The nose of a 0.8 kg quadcopter scrapes along concrete. It needs a cheap guard that can be changed alone. Datum: the axis of one vertical M3 screw, and the ground at z = 0; forward is -y.

- A floor plate 2.5 mm thick has its underside at z = 2.5. The camera housing stands on it.
- The plate keeps inside the housing's nose, which is 31 mm wide. Its front is an arc through y = -8 in the middle and y = -4 at the sides, with 5 mm corners and straight flanks behind.
- A bead sticks out of the housing from z = 10.8 upwards. The guard stays below it.
- The countersunk M3 screw comes from below into a nut in the housing.
- Nothing may hang below z = 0.
- Dry outdoor use with grit.
- Quantity: 300 a year.

The guard is a shallow tray that wraps the nose from below. Its floor fills the 2.5 mm between ground and plate. Its wall rises to z = 10.5, which leaves 0.3 mm under the bead.

The wall is 1.5 mm thick and follows the nose with 0.3 mm of play, so it slips on without fitting. The flanks run back to 5.5 mm behind the screw, and the rear is open.

The screw head lies flush in a 6.8 mm countersink, so it does not catch on the ground. The lower edge has a 2.5 mm radius, which rides over rough ground instead of catching.

I print it in PA12 powder: no tool is needed for 300 a year, and the nylon stands scraping well. It is harder than rubber, so it guards against wear and light knocks but absorbs little of a hard hit.

CAD program (OpenSCAD, mm):

```openscad
// Chin bumper. The screw's axis, the brief's datum, stands at y = -12.5 here; z = 0 is the ground.

$fn = 96;

PLATE_T = 2.5;
SKID_H = 5;
ARM_Z = SKID_H;
FRONT_Z = ARM_Z - PLATE_T;
SINK_D = 6.8;  // ISO 10642 M3
CAGE_HALF = 15.5;
CHIN_NOSE = -20.5;
CHIN_CORNER = -16.5;
CHIN_SCREW = -12.5;
PRINT_PLAY = 0.3;
BUMPER_H = 10.5;
BUMPER_WALL = 1.5;
BUMPER_BACK = -7;

SCREW_R = 1.7;
BOTTOM_R = 2.5;
TOP_R = 0.7;
eps = 0.001;

// The front and sides move in by inset; the back stays.
module chin_outline(more, back, inset = 0) {
    half = CAGE_HALF + more;
    nose = CHIN_NOSE - more;
    rise = CHIN_CORNER - CHIN_NOSE;
    front_r = (half * half + rise * rise) / (2 * rise);
    corner_r = 5 + more;

    intersection() {
        offset(r = corner_r - inset)
            offset(delta = -corner_r)
                intersection() {
                    translate([0, nose + front_r])
                        circle(front_r, $fn = 360);
                    translate([-half, nose - 1])
                        square([2 * half, back + 10 - nose + 1]);
                }
        translate([-half - 1, nose - 1])
            square([2 * half + 2, back - nose + 1]);
    }
}

module layer(z, inset) {
    translate([0, 0, z])
        linear_extrude(eps)
            chin_outline(BUMPER_WALL + PRINT_PLAY, BUMPER_BACK, inset);
}

module body() {
    hull() {
        for (i = [0:24]) {
            a = i * 90 / 24;
            layer(BOTTOM_R * (1 - cos(a)), BOTTOM_R * (1 - sin(a)));
        }
        for (i = [0:12]) {
            a = i * 90 / 12;
            layer(BUMPER_H - TOP_R * (1 - cos(a)) - eps, TOP_R * (1 - sin(a)));
        }
    }
}

module countersunk_hole() {
    sink_r = SINK_D / 2;
    translate([0, 0, -eps])
        cylinder(h = sink_r - SCREW_R + eps, r1 = sink_r + eps, r2 = SCREW_R);
    translate([0, 0, -eps])
        cylinder(h = BUMPER_H, r = SCREW_R);
}

difference() {
    body();
    translate([0, 0, FRONT_Z])
        linear_extrude(BUMPER_H)
            chin_outline(PRINT_PLAY, 0);
    translate([0, CHIN_SCREW, 0])
        countersunk_hole();
}
```
